- Top plate of a robot's sack gripper. It hangs under an adapter plate and everything else hangs from it.
- Datum: plate centre, x and y in mm.
- Above: adapter, 170 (x) × 290 (y), lying flat. Four M12 screws at (±65, ±130); two 10 mm dowels at (0, ±105). Six M10 screw heads, 16 mm wide and 10 mm high, stand out below it on a 125 mm circle, the first at 30° from x.
- Below: two beams along x, 30 mm wide, at y = ±130. M8 screws at x = ±105 and ±160; the M12 screws end in them too.
- Below: four lugs, M8 screws from above at x = 29 and 55, y = 54.5 and 85.5, and at the opposite points.
- Below: a press cylinder, four M8 screws from underneath at (±68, ±15), pushing up with 625 N.
- End bars begin at x = ±255.
- Carries 117 kg of sacks, swung fast. Every kilogram counts. 300 a year.

Weight rules here, so the plate is 6061-T6 aluminium: about 4 kg, where steel would be over 11 kg. It can be aluminium because the M12 screws run straight through into the beams and carry the main load past it.

It is 340 × 290 × 15 mm. The width ends flush with the beams' outer sides, and the length leaves 10 mm beyond the last beam screws. The 15 mm thickness swallows the adapter's M10 heads in six 18 mm holes.

The lug screws lie under the adapter, so they are countersunk. The press cylinder is screwed into M8 threads cut through the plate.

One dowel enters a round hole, and the other a 12 mm slot that points at the first. The pair sets place and angle without needing an exact distance. The outline is laser-cut, the holes are drilled and reamed in a jig, and the slot is milled to its 10 mm width.

CAD program (FreeCAD, mm):

```python
"""Hand plate."""

import math
import FreeCAD as App
import Part
from FreeCAD import Vector

FLANGE_PCD = 125
ADAPTER_BOLTS = (130, 260)
ADAPTER_DOWELS = [(0, -105), (0, 105)]
HAND_DOWEL, DOWEL_SLOT_L = 10, 12                   # the second dowel of each pair stands in a slot that points at the first
HAND_PLATE, HAND_T, HEAD_ROOM = (340, 290), 15, 18
HAND_BEAM_Y = 130
HAND_BOLT_XS = (-160, -105, 105, 160)
CRANK_T = 15
ROCKER_AT = (42, -48)
CLEVIS_GAP = 0.5
CYL_Y = 70
LUG_BOLTS = 26
ROCKER_LUG_YS = [CYL_Y + s * (CRANK_T + CLEVIS_GAP) for s in (-1, 1)]
PRESS_BOLTS = (136, 30)
CLEAR = {3: 3.4, 4: 4.5, 5: 5.5, 6: 6.6, 8: 9, 10: 11, 12: 13.5, 16: 17.5, 20: 22}
COUNTERSINK = 18                                    # ISO 10642, M8
SIDES = (-1, 1)


def polar(r, angle):
    return r * math.cos(math.radians(angle)), r * math.sin(math.radians(angle))


def circle_of(d, count, start=0):
    return [polar(d / 2, start + k * 360 / count) for k in range(count)]


def four(x, y):
    """The corners of a rectangle x by y about the origin."""
    return [(a * x / 2, b * y / 2) for a in SIDES for b in SIDES]


def holes(at, d):
    """Cylinders through the plate."""
    return [Part.makeCylinder(d / 2, HAND_T, Vector(x, y, 0)) for x, y in at]


def dowel_seats(at):
    """A round hole and a slot in line with it, for a pair of the hand's dowels."""
    slot = dowel_slot(slope(*at)).translated(Vector(*at[1], 0))
    return holes(at[:1], HAND_DOWEL) + [slot.extrude(Vector(0, 0, HAND_T))]


def dowel_slot(angle):
    r = HAND_DOWEL / 2
    x = DOWEL_SLOT_L / 2 - r
    slot = Part.Wire([
        Part.LineSegment(Vector(-x, -r, 0), Vector(x, -r, 0)).toShape(),
        Part.Arc(Vector(x, -r, 0), Vector(x + r, 0, 0), Vector(x, r, 0)).toShape(),
        Part.LineSegment(Vector(x, r, 0), Vector(-x, r, 0)).toShape(),
        Part.Arc(Vector(-x, r, 0), Vector(-x - r, 0, 0), Vector(-x, -r, 0)).toShape(),
    ])
    return Part.Face(slot).rotated(Vector(0, 0, 0), Vector(0, 0, 1), angle)


def slope(a, b):
    return math.degrees(math.atan2(b[1] - a[1], b[0] - a[0]))


FLANGE_HOLES = circle_of(FLANGE_PCD, 6, 30)
HAND_BEAM_BOLTS = [(x, s * HAND_BEAM_Y) for x in HAND_BOLT_XS for s in SIDES]
ROCKER_LUG_HOLES = [(s * (ROCKER_AT[0] + k * LUG_BOLTS / 2), s * y) for s in (1, -1) for y in ROCKER_LUG_YS for k in SIDES]

plate = Part.makeBox(*HAND_PLATE, HAND_T, Vector(-HAND_PLATE[0] / 2, -HAND_PLATE[1] / 2, 0))
plate = plate.makeFillet(12, [e for e in plate.Edges if abs(e.Length - HAND_T) < 1e-6])
plate = plate.cut(
    holes(FLANGE_HOLES, HEAD_ROOM)
    + dowel_seats(ADAPTER_DOWELS)
    + holes(four(*ADAPTER_BOLTS), CLEAR[12])
    + holes(HAND_BEAM_BOLTS, CLEAR[8])
    + holes(four(*PRESS_BOLTS), 8)
    + holes(ROCKER_LUG_HOLES, CLEAR[8])
)
sink = (COUNTERSINK - CLEAR[8]) / 2
plate = plate.cut([Part.makeCone(CLEAR[8] / 2, COUNTERSINK / 2, sink, Vector(x, y, HAND_T - sink))
                   for x, y in ROCKER_LUG_HOLES])

result = plate
Part.show(result)
```
